A gripper hangs from a robot arm by this part, 5,000 of which are needed a year; gripper and work weigh 1.6 kg. All heights are from the arm's tool face: below it sits a fixed ring 62.9 mm across and 14 mm high, with four radial M4 threads 7 mm down at 18°, 108°, 198° and 288°, and a 6 mm pin at 270°, 25 mm off the axis, that stands 3 mm out of the ring's underside; above it the tool plate is 62.96 mm across for 6.5 mm, followed by a 76 mm shoulder that must not be touched, since the arm measures force between the two. The gripper's housing starts 22 mm below the face with a 36 mm opening and four 4.5 mm holes at ±26 and ±7 mm, and its motor, with a cable ear reaching 15 mm out, stands up through the middle.

It has to grip a ring from outside, carry a housing below and let a motor through, all on one axis, so it is a turned cup. 6061 is light and takes a black anodised finish that stands handling.

A 63 mm socket slips over the ring, and its floor, 8 mm thick, holds four M4 threads for the housing. A 35.9 mm pilot, 2 mm high, centres the housing, and the 32 mm bore clears the motor's ear.

The outside is 77 mm, so the wall is 7 mm thick and the radial M4 heads sink flush. These four screws are all that holds the gripper on the arm, and they can be reached with it closed. The skirt rises 6 mm over the tool plate, with 0.04 mm of play on the diameter, and stops 0.5 mm short of the shoulder; if it touched, part of the force would bypass the measurement.

The pin enters a 6.2 mm hole, 4 mm deep: loose, because it only sets the angle.

CAD program (build123d, mm):

```python
"""Gripper adapter."""

import math
from build123d import *

class Sizes:
    """A named set of sizes."""

    def __init__(self, **sizes):
        self.__dict__.update(sizes)


SHOULDER_HEIGHT = 162.5
SHOULDER_OFFSET = 137.8
UPPER_ARM = 425
ELBOW_OFFSET = 131.2
FOREARM = 392.2
WRIST_1_OFFSET = 126.7
WRIST_2_OFFSET = 99.7
BASE_TURN = -50
SHOULDER_LEAN = 37.5
ELBOW_BEND = 71.5
WRIST_1_TURN = SHOULDER_LEAN + ELBOW_BEND + 90
WRIST_2_TURN = -90
SEAM_GAP = 0.8  # between a lip and the housing that turns beside it
SINK_ROOM = 1  # beside a band, where the seam screws' countersink runs out
PITCH = {2: 0.4, 2.5: 0.45, 3: 0.5, 4: 0.7, 6: 1, 8: 1.25}
CLEARANCE = {2: 2.4, 2.5: 2.9, 3: 3.4, 4: 4.5, 6: 6.6, 8: 8.5}
SUNK_HEAD = 2.24  # ISO 10642: head over thread diameter
LARGE_SEAM = Sizes(name="Large", r=58, lip=12.5, band=9.5, bore=107, play=0.1, screw=4, screw_z=7.6, length=10, count=12)
ELBOW_SEAM = Sizes(name="Forearm", r=44, lip=12.5, band=9.5, bore=79, play=0.08, screw=4, screw_z=7.6, length=10, count=10)
SMALL_SEAM = Sizes(name="Small", r=38, lip=9.5, band=7, bore=68, play=0.08, screw=2.5, screw_z=5.4, length=8, count=12)
for seam in (LARGE_SEAM, ELBOW_SEAM, SMALL_SEAM):
    seam.seat = seam.band + SINK_ROOM
    seam.seat_z = seam.lip - seam.seat  # below the band's seat the lip keeps the link's full diameter
LARGE = Sizes(
    name="Large", seam=LARGE_SEAM, out=62, crotch=5, blend=30, rim=40.5, slant=19, wall=2.8,
    crown=69, crown_tilt=5, crown_flat=(-30, 42, 38),  # flat of the cap: back, front, half width
    gear=Sizes(size=25, d=110, seat=-24, ring=23, circle=102, count=12, screw=4, screw_length=30, race=92, face=-58,
               spline_d=85, spline=10, out_circle=75, hat=63.5, cam=10, torque=(140, 204), grams=(620, 640, 180)),
    motor=Sizes(d=85, stack=17, winding=5.5, bore=63, rim=2.2, hub=51, torque=1.8, amps=11.8, grams=(405, 204)),
    bearing=Sizes(name="6805", bore=25, d=37, w=7, split=29, spring=2),  # sealed on both sides
    # The clutch slips at 2.3 N m, and at 1.5 if greasy (friction 0.15 and 0.1); arm and payload put 1.1 on the shaft.
    brake=Sizes(seat=30, d=40, t=2, spring=(0.7, 1, 1.7), newtons=470, clip=(1.5, 28.6, 3.5, 5), stem=6, catch=11, guide=(10, 10)),
    seal=(102, 111, 5), nose_seal=(22, 28, 4), pocket=(82.5, 8), axle=(18, 15), sleeve=(92, 15), pilot=2, plate_t=6.5,
    cap_screws=[(48.5, 45, 18), (48.5, -45, 18), (48.5, 135, 10), (48.5, -135, 10)],  # radius, angle, length of the post
    post_r=48.5, post_angles=(45, -45, 135, -135), pin_r=31, pin_angle=180, wheel_d=42, magnet_d=34, track_r=13.5, notch=42, hub=24,
    socket_r=35, sockets=dict(J1=266, J2=246, J3=72, J4=91, J5=290, J6=112), bundle=3.7,
    loop_z=60, tails=dict(axle=(55, 62), port=(62, 80), outlet=(55, 62), motor=112), leads=("AWG16", 11.6),
    rated=125, peak=150)  # rated: 1.77 N m of the motor through a gear of 70% efficiency; peak: the drive's limit, 13.9 A
SMALL = Sizes(
    name="Small", seam=SMALL_SEAM, out=48, crotch=4, blend=20, rim=26, slant=22, wall=2.5,
    crown=54, crown_tilt=2, crown_flat=(-24, 28, 27),
    gear=Sizes(size=14, d=70, seat=-21.5, ring=15, circle=64, count=8, screw=3, screw_length=20, race=56, face=-45,
               spline_d=50, spline=7, out_circle=44, hat=35.6, cam=6, torque=(14, 36), grams=(190, 165, 30)),
    motor=Sizes(d=50, stack=14, winding=4, bore=35, rim=1.6, hub=26, torque=0.42, amps=4.4, grams=(122, 68)),
    bearing=Sizes(name="6803", bore=17, d=26, w=5, split=19.8, spring=1.4),  # sealed on both sides
    # The clutch slips at 0.4 N m, and at 0.26 if greasy; hand and payload put 0.14 on the shaft.
    brake=Sizes(seat=20, d=27, t=1.5, spring=(0.4, 0.6, 1), newtons=120, clip=(1.2, 19, 2.6, 4), stem=4, catch=9, guide=(7, 8)),
    seal=(64, 71, 4), nose_seal=(15, 21, 3), pocket=(50, 6.5), axle=(12, 9), sleeve=(56, 10), pilot=1.5, plate_t=5,
    cap_screws=[(29.5, 45, 12), (29.5, -45, 12), (22, 180, 12)],
    post_r=29.5, post_angles=(45, -45, 180), pin_r=20.5, pin_angle=132, wheel_d=28, magnet_d=29, track_r=11.25, notch=24, hub=14,
    socket_r=23, sockets=dict(J1=250, J2=225, J3=72, J4=98, J5=286, J6=203), bundle=2.5,
    loop_z=47, tails=dict(axle=(32, 36), port=(42, 55), outlet=(36, 36), motor=75), leads=("AWG22", 2.1),
    rated=14, peak=28)  # rated: the gear's limit for the average; peak: the drive's limit, 4.2 A
STACK_Z = -10.5  # stator's shoulder
LINING_T = 0.5
CLIP_LIFT = 0.5
BOARD_POST, PLATE_POST, BOARD_T, HEAT_PLATE_T = 10, 6, 1.6, 2
SENSOR_GAP = 1.6
MAGNET_GAP = 1.4
LARGE.port = SHOULDER_OFFSET - LARGE.out - SEAM_GAP
SMALL.port = WRIST_2_OFFSET - SMALL.out - SEAM_GAP
LARGE.pad, SMALL.pad = (33.5, 14, 24), (19.3, 7.4, 15)  # thermal pad over the bridge: x, length, width
for m in (LARGE, SMALL):
    m.r = m.seam.r
    m.flange_z = -m.out - SEAM_GAP - m.seam.lip
    m.floor_z = m.flange_z + m.pocket[1]
    m.web_z = STACK_Z - m.motor.winding - 1
    m.rear_z = m.sleeve[1] - m.pilot
    m.plate_z = m.sleeve[1] + m.plate_t
    m.plate_r = m.post_r + 4
    m.clip_z = m.plate_z + CLIP_LIFT
    m.spring_z = m.clip_z + m.brake.clip[0]
    m.star_z = m.spring_z + m.brake.spring[1] + LINING_T
    m.board_z = m.plate_z + BOARD_POST
    m.heat_z = m.board_z + BOARD_T + PLATE_POST
    m.heat_top = m.heat_z + HEAT_PLATE_T
    m.shaft_top = m.board_z - SENSOR_GAP
    m.magnet_z = m.board_z + BOARD_T + MAGNET_GAP
    m.nose_z = m.gear.face - m.nose_seal[2]
    m.tie_x = (0, m.notch + 6.5)
    m.wire_x = m.notch + 4.5
    m.lead_z = STACK_Z + m.motor.stack + m.motor.winding / 2 + 0.5
    m.plate_angles = (90, -90)
UPPER_TUBE = Sizes(d=86, bore=80, seat=80.5)
FORE_TUBE = Sizes(d=74, bore=69, seat=69.5)
UPPER_END = Sizes(seam=LARGE_SEAM, tube=UPPER_TUBE, collar=6, flare=14, sweep=22, wall=8, dowel=0)
ELBOW_END = Sizes(seam=ELBOW_SEAM, tube=FORE_TUBE, collar=4, flare=10, sweep=16, wall=8, dowel=0)
WRIST_END = Sizes(seam=SMALL_SEAM, tube=FORE_TUBE, collar=3, flare=3, sweep=8, wall=6, dowel=180)
for end in (UPPER_END, ELBOW_END, WRIST_END):
    end.length = end.seam.lip + SEAM_GAP + end.collar + end.flare
ELBOW_SIDE = 62
UPPER_TUBE.length = UPPER_ARM - 2 * (LARGE.port - LARGE_SEAM.lip + UPPER_END.length)
FORE_TUBE.length = FOREARM - ELBOW_SIDE - ELBOW_END.length - (SMALL.port - SMALL_SEAM.lip + WRIST_END.length)
TOOL_SPIGOT = 63
TOOL_CIRCLE = 50
ADAPTER_D, ADAPTER_T, ADAPTER_SKIRT = 77, 22, 6
COUPLING_T = 14
COUPLING_ANGLES = (18, 108, 198, 288)
ADAPTER_KEY = (6.2, 4)
ADAPTER_PILOT, ADAPTER_BORE, ADAPTER_SCREWS = 36, 32, (26, 7)  # the motor stands up into the bore
FORE_TIE = Sizes(r=FORE_TUBE.d / 2, at=180, turn=190, skew=40)
UPPER_TIE = Sizes(r=UPPER_TUBE.d / 2, at=225, turn=165, skew=180)
PLAIN_TIE = Sizes(r=UPPER_TUBE.d / 2, at=277, turn=135)
TOOL_HOLDER = Sizes(r=SMALL.r, at=-35, turn=85, skew=-95)  # behind wrist 3's housing
NECK_HOLDER = Sizes(r=SMALL.r, at=-70, turn=50, skew=-40)  # under wrist 2's neck
WRIST_HOLDER = Sizes(r=SMALL.r, at=-80, turn=130, skew=0)  # beside it
ELBOW_HOLDER = Sizes(r=UPPER_TUBE.d / 2, at=245, turn=5, skew=-110)  # on the upper tube's inner side
SHOULDER_HOLDER = Sizes(r=UPPER_TUBE.d / 2, at=130, turn=-10, skew=-150)  # lower on that side
BASE_HOLDER = Sizes(r=LARGE.r, at=20, turn=100, skew=-175)
UP = (Align.CENTER, Align.CENTER, Align.MIN)
FLIP = Rot(180, 0, 0)
ALONG_X = Rot(0, 90, 0)


def four_corners(x, y, z):
    return [(i * x, j * y, z) for i in (1, -1) for j in (1, -1)]


def contour(profile):
    """A turned profile as (diameter, z, arc radius). Its corners are (d, z), (d, z, chamfer) or (d, z, 0, radius of the arc that ends there)."""
    points = []
    for k, (d, z, *more) in enumerate(profile):
        if more and more[0]:
            for other in (profile[k - 1], profile[(k + 1) % len(profile)]):
                step = more[0] / math.hypot((other[0] - d) / 2, other[1] - z)
                points.append((d + (other[0] - d) * step, z + (other[1] - z) * step, 0))
        else:
            points.append((d, z, more[1] if len(more) > 1 else 0))
    return points


def half_section(profile, plane=Plane.XZ):
    """The sketch that is revolved to give a turned piece."""
    points = contour(profile)
    with BuildSketch(plane, mode=Mode.PRIVATE) as sketch:
        with BuildLine():
            for (d0, z0, _), (d1, z1, radius) in zip(points, points[1:] + points[:1]):
                if radius:
                    RadiusArc((d0 / 2, z0), (d1 / 2, z1), radius)
                else:
                    Line((d0 / 2, z0), (d1 / 2, z1))
        make_face()
    return sketch.sketch


def make_turned(profile):
    with BuildPart() as piece:
        revolve(half_section(profile), Axis.Z)
    return piece.part


def countersunk_hole(d, depth=4.5):
    """For an ISO 10642 head that lies flush at z = 0."""
    head = SUNK_HEAD * d
    return make_turned([(0, -depth), (CLEARANCE[d], -depth), (CLEARANCE[d], (CLEARANCE[d] - head) / 2), (head + 0.4, 0.2), (0, 0.2)])


def pin_hole(d, depth):
    """Blind, upward from z = 0, ending in the drill's point."""
    return make_turned([(0, 0), (d, 0), (d, depth), (0, depth + 0.3 * d)])


def tapped_holes(threads):
    """Threads at their major diameter, each with the tap drill's run-on below it."""
    with BuildPart(mode=Mode.PRIVATE) as holes:
        for mouth, way, d, depth in threads:
            with Locations(Plane(mouth, z_dir=way)):
                Cylinder(d / 2, depth, align=UP)
                Cylinder((d - PITCH[d]) / 2, depth + 2 * PITCH[d], align=UP)
    return holes.part


def adapter_profile():
    return [(ADAPTER_BORE, -ADAPTER_T - 2, 0.5), (ADAPTER_PILOT - 0.1, -ADAPTER_T - 2, 0.5), (ADAPTER_PILOT - 0.1, -ADAPTER_T), (ADAPTER_D, -ADAPTER_T, 2.5),
            (ADAPTER_D, ADAPTER_SKIRT, 1), (TOOL_SPIGOT, ADAPTER_SKIRT, 0.5), (TOOL_SPIGOT, -COUPLING_T), (ADAPTER_BORE, -COUPLING_T)]


def adapter_threads():
    return [(p, (0, 0, 1), 4, ADAPTER_T - COUPLING_T + 1.5) for p in four_corners(*ADAPTER_SCREWS, -ADAPTER_T)]


def adapter_screws():
    """Their heads, z outward. With these four out, the closed gripper comes off the arm."""
    return [Rot(0, 0, a) * Pos(ADAPTER_D / 2, 0, -COUPLING_T / 2) * ALONG_X for a in COUPLING_ANGLES]


AXIS_1 = Pos(0, 0, SHOULDER_HEIGHT) * Rot(0, 0, BASE_TURN)
AXIS_2 = AXIS_1 * Pos(SHOULDER_OFFSET, 0, 0) * ALONG_X * Rot(0, 0, 180 + SHOULDER_LEAN)
AXIS_3 = AXIS_2 * Pos(UPPER_ARM, 0, 0) * Rot(0, 0, 180)
ELBOW = AXIS_3 * Pos(0, 0, -ELBOW_OFFSET) * Rot(0, 0, 180 + ELBOW_BEND)
AXIS_4 = ELBOW * Pos(FOREARM, 0, 0) * Rot(0, 180, 0)
AXIS_5 = AXIS_4 * Rot(0, 0, WRIST_1_TURN) * Pos(0, 0, -WRIST_1_OFFSET) * Rot(0, -90, 0)
AXIS_6 = AXIS_5 * Rot(0, 0, WRIST_2_TURN) * Pos(0, 0, -WRIST_2_OFFSET) * Rot(0, -90, 0)
for h, link_axis in [(FORE_TIE, ELBOW * ALONG_X), (UPPER_TIE, AXIS_2 * ALONG_X), (PLAIN_TIE, AXIS_2 * ALONG_X),
                     (TOOL_HOLDER, AXIS_6), (NECK_HOLDER, AXIS_4), (WRIST_HOLDER, AXIS_4),
                     (ELBOW_HOLDER, AXIS_2 * ALONG_X), (SHOULDER_HOLDER, AXIS_2 * ALONG_X), (BASE_HOLDER, AXIS_1)]:
    h.place = link_axis * Pos(0, 0, h.at) * Rot(0, 0, h.turn)

with BuildPart() as adapter:
    revolve(half_section(adapter_profile()), Axis.Z)
    with Locations(*adapter_screws()):
        add(countersunk_hole(4, 8), mode=Mode.SUBTRACT)
    with Locations(Pos(0, -TOOL_CIRCLE / 2, -COUPLING_T) * FLIP):
        add(pin_hole(*ADAPTER_KEY), mode=Mode.SUBTRACT)
    add(tapped_holes(adapter_threads()), mode=Mode.SUBTRACT)

result = adapter.part
```
